We need the piece that joins the body of our servo press unit to the customer's press frame. The datum is the ram's axis and the front end of the body tube. The tube is 114 mm outside and has twelve M6 threads, 14 mm deep, on a 104 mm circle, the first 15° from vertical. A spline nut, 80 mm outside, stands 35 mm out of the tube. It must enter the frame's 80 H7 bore by 15 mm, because it centres the unit. A snap ring on that nut, 86.6 mm across and 1.7 mm thick, lies against the tube's end and must be held there. The frame takes four M16 screws, 84 mm apart across and 124 mm upright. Pressing drives the tube away from the frame with 30 kN, and 36 kN at peak. Units stand side by side, 130 mm each, in grit and oil mist. We build 300 a year.

The nut stands out 35 mm and 15 mm of that belongs in the frame, so the flange is 20 mm thick. It is milled from C45 and blackened. Both faces are ground parallel, since they set the ram square to the frame.

The 80 mm bore lets the nut through. Behind it, a recess of 87 mm, 1.7 mm deep, shuts the snap ring in against the tube, which holds the nut both ways.

Twelve M6 screws share the peak thrust: 36 kN / 12 = 3 kN each. Their heads are 6 mm high and sit in counterbores 7 mm deep, clear of the face that meets the frame.

The M16 holes are 17 mm. The outline is 114 x 160 mm, no wider than the tube, and a 24 mm M16 head still lands fully on it, 3 mm from the side and 6 mm from the top or bottom edge.

The part in CadQuery (millimetres):

```python
"""Front flange."""

import cadquery as cq

EDGE = 0.5
SMALL_EDGE = 0.3
CLEAR = {2: 2.4, 2.5: 2.9, 3: 3.4, 4: 4.5, 5: 5.5, 6: 6.6, 8: 9}
COUNTERBORE = {3: 6, 5: 9, 6: 11, 8: 14}
SINK = 7  # depth of the M6 counterbores
TUBE_CIRCLE = 104
FLANGE_W, FLANGE_H, FLANGE_T, FLANGE_CORNER = 114, 160, 20, 8
MOUNT_Y, MOUNT_Z, MOUNT_HOLE = 84, 124, 17  # four M16 to the press frame
SPLINE_D = 80
SNAP_T = 1.7
SNAP_RECESS = 87

# plate
flange = (
    cq.Workplane("XY")
    .rect(FLANGE_W, FLANGE_H)
    .extrude(FLANGE_T)
    .edges("|Z")
    .chamfer(FLANGE_CORNER)
    .faces("|Z")
    .edges()
    .chamfer(EDGE)
)

# snap ring recess, spline bore and mounting holes
flange = (
    flange.faces("<Z")
    .workplane()
    .hole(SNAP_RECESS, SNAP_T)
    .faces(">Z")
    .workplane()
    .hole(SPLINE_D)
    .faces(">Z")
    .workplane()
    .rarray(MOUNT_Y, MOUNT_Z, 2, 2)
    .hole(MOUNT_HOLE)
)
flange = (
    flange.edges("%CIRCLE")
    .filter(lambda e: e.radius() < (SPLINE_D + SNAP_RECESS) / 4)
    .chamfer(EDGE)
)

# flange screws
flange = (
    flange.faces(">Z")
    .workplane()
    .polarArray(TUBE_CIRCLE / 2, 15, 360, 12)
    .cboreHole(CLEAR[6], COUNTERBORE[6], SINK)
    .faces(">Z")
    .edges("%CIRCLE")
    .edges(cq.selectors.RadiusNthSelector(0))
    .chamfer(SMALL_EDGE)
)

result = flange
```
